A rolling robot pedestal stands on four levelling feet. Two beams, front and rear, each join a left and a right foot and carry the rest of the frame between them.

From the beam's middle:
- Foot plates, 90 mm square, centred at ±292.5 mm below; M8 screws at ±270 and ±315 mm.
- Joining plates below, with M8 screws at ±135 and ±180 mm.
- Two lengthwise beams, 90 mm high, butt against the inner side at ±90 mm, flush above and below.
- The front one also holds a handle on top, by M8 at ±66 mm.
- The ends must not stand out past the foot plates, and are closed by plastic caps with two pins.

At worst a stop throws the whole machine, 1.2 kN, onto one foot. Users may move the handle or add fittings later. Assembly is by hand, without welding. The need is 8,000 a year.

Screws are wanted below, on top and later in places not yet known. A slotted extrusion takes M8 nuts anywhere along its length, so the beam needs no drilling. It is only sawn, to 675 mm, which ends flush with the foot plates.

The section is 45 × 90 mm, set upright to match the lengthwise beams. With 1.2 kN on a foot, 202.5 mm outside the lengthwise beam, it bends under 243 Nm. The hollow section keeps a modulus of roughly 31 cm³, so the stress is about 8 MPa. Strength is ample; the height is for stiffness and flush joints.

Each narrow side has one slot and each wide side two, 8.4 mm open and 17 mm wide behind 4 mm lips. Five chambers save metal. Two round cores of 6.8 mm run through the length and hold the end caps' pins.

Alloy 6063-T6 extrudes cleanly into such a shape.

CAD program (CadQuery, mm):

```python
"""Cross beam, drawn on end about its middle: its length runs along z, its 90 mm height along y."""

import cadquery as cq

GRID, SLOT, SLOT_LIP, SLOT_WIDE, SLOT_DEPTH = 45, 8.4, 4, 17, 13
CROSS_BEAM = 15 * GRID
PROFILE_CORE = 6.8

length = CROSS_BEAM
END = (0, 0, -length / 2)


def profile_outline():
    """The 45 x 90 slotted profile: one slot in each narrow side, two in each wide one."""
    body = cq.Workplane("XY").box(GRID, 2 * GRID, length).edges("|Z").fillet(2)
    half = [(0, SLOT / 2), (-SLOT_LIP, SLOT / 2), (-SLOT_LIP, SLOT_WIDE / 2), (4 - SLOT_DEPTH, SLOT_WIDE / 2), (-SLOT_DEPTH, SLOT_WIDE / 2 - 4)]
    side = [(x, -y) for x, y in half] + half[::-1]
    slot = cq.Workplane("XY", origin=END).polyline(side).close().extrude(length)
    for angle, out, slots in ((0, GRID / 2, (-GRID / 2, GRID / 2)), (90, GRID, (0,)), (180, GRID / 2, (-GRID / 2, GRID / 2)), (270, GRID, (0,))):
        for at in slots:
            body = body.cut(slot.translate((out, at, 0)).rotate((0, 0, 0), (0, 0, 1), angle))
    return body


def profile_voids():
    """The middle chamber and the four corner chambers."""
    arm = [(GRID / 2 - 3, -11), (GRID / 2 - 3, 11), (12, 11), (7, 15.5)]
    middle = (
        cq.Workplane("XY", origin=END)
        .polyline([*arm, (-7, 15.5), (-12, 11), *[(-x, -y) for x, y in arm], (7, -15.5), (12, -11)])
        .close()
        .extrude(length)
        .edges("|Z and (<X or >X)")
        .fillet(1)
    )
    corner = cq.Workplane("XY").box(8, 8, length).edges("|Z").fillet(1)
    return [middle, *[corner.translate((sx * (GRID / 2 - 7), sy * (GRID - 7), 0)) for sx in (-1, 1) for sy in (-1, 1)]]


beam = profile_outline()
for void in profile_voids():
    beam = beam.cut(void)

result = (
    beam.faces(">Z")
    .workplane(origin=(0, 0, 0))
    .pushPoints([(0, -GRID / 2), (0, GRID / 2)])
    .hole(PROFILE_CORE)
)
```
